- Carries torque from a sealed gearbox to an acetal pinion beside a wheel, in pool water.
- Datum: mouth of the gearbox shaft's socket; distances run outward.
- Socket: hexagon, 6 mm across flats, 8 mm deep.
- Plastic bush, bore 8.04 mm, from 1.4 to 26.4 mm.
- Pinion: bore 7.87 mm with a flat 2.2 mm from the axis. The flatted length runs from 27.5 to 40.9 mm, where the pinion ends.
- Torque 1.5 N m at most, either way, at 84 rpm.
- The bush sits in a different housing from the socket, so the two axes may not line up exactly.
- It must push in from outside after the gearbox is in place.
- Number needed: 40,000 a year.

Misalignment settles the inner end. A hexagon of 5.7 mm in the 6 mm socket floats, so the gearbox's bearings aren't forced into line with the bush. It is 8 mm long and stops 0.7 mm short of the socket's floor. On its inscribed circle, 1.5 N m makes 16 x 1,500 / (π x 5.7³) = 41 MPa, which is low for 316.

The middle is ground to 7.95 mm for the bush. At the outer end a flat 14 mm long drives the pinion; the press fit of 0.08 mm takes out the shake. Over the 12.1 mm clear of the end's chamfer, the flat's edge presses the acetal with about 34 MPa at full torque.

The blank is sawn bar 48.2 mm long. Hexagon and flat are milled, and 1.3 mm chamfers help it find the socket unseen.

The part in OpenSCAD (millimetres):

```openscad
// Cross shaft. z = 0 is its inner end, 7.3 mm inside the socket's mouth, and z points outward. Sizes named _X count from the robot's middle.

$fn = 96;
eps = 0.01;

GROUND = 0.05;  // axles and shafts are ground so far under their bushes' size
GEAR_X = 141.5;  // inner face of the gears behind the side cover
GEAR_W = 8;
PINION_X = 163.5;  // inner face of the pinions in the wheels
SHAFT_D = 8;
DRIVE_FLAT = 2.2;  // from the shaft's axis to its flat
SEAL_X = 130.3;
HEX = [6, 5.7, 8];  // across the flats of the output shaft's socket and of the cross shaft, which floats in it, and their length

PINION_Z = PINION_X - GEAR_X;
PINION_TOP = PINION_Z + GEAR_W;
LAND = 7;  // of a bore or journal that has no draft, in each half of the mould
OUTPUT_X = SEAL_X + 0.3;  // wet end of an output shaft
SHAFT_X = OUTPUT_X - HEX[2] + 0.7;  // inner end of a cross shaft
SHAFT_L = GEAR_X + PINION_TOP - SHAFT_X;
SHAFT_CHAMFER = 1.3;
SHAFT_FLAT = 2 * LAND;  // its length, from the outer end

module hexagon(across) {
    circle(r = across / 2 / cos(30), $fn = 6);
}

module chamfered_rod(r, length, chamfer) {
    rotate_extrude()
        polygon([
            [0, 0],
            [r - chamfer, 0],
            [r, chamfer],
            [r, length - chamfer],
            [r - chamfer, length],
            [0, length]
        ]);
}

difference() {
    chamfered_rod((SHAFT_D - GROUND) / 2, SHAFT_L, SHAFT_CHAMFER);

    translate([0, 0, -eps])
        linear_extrude(HEX[2] + eps)
            difference() {
                circle(r = SHAFT_D);
                hexagon(HEX[1]);
            }

    translate([DRIVE_FLAT, -5, SHAFT_L - SHAFT_FLAT])
        cube([SHAFT_D - DRIVE_FLAT, 10, SHAFT_FLAT + eps]);
}
```
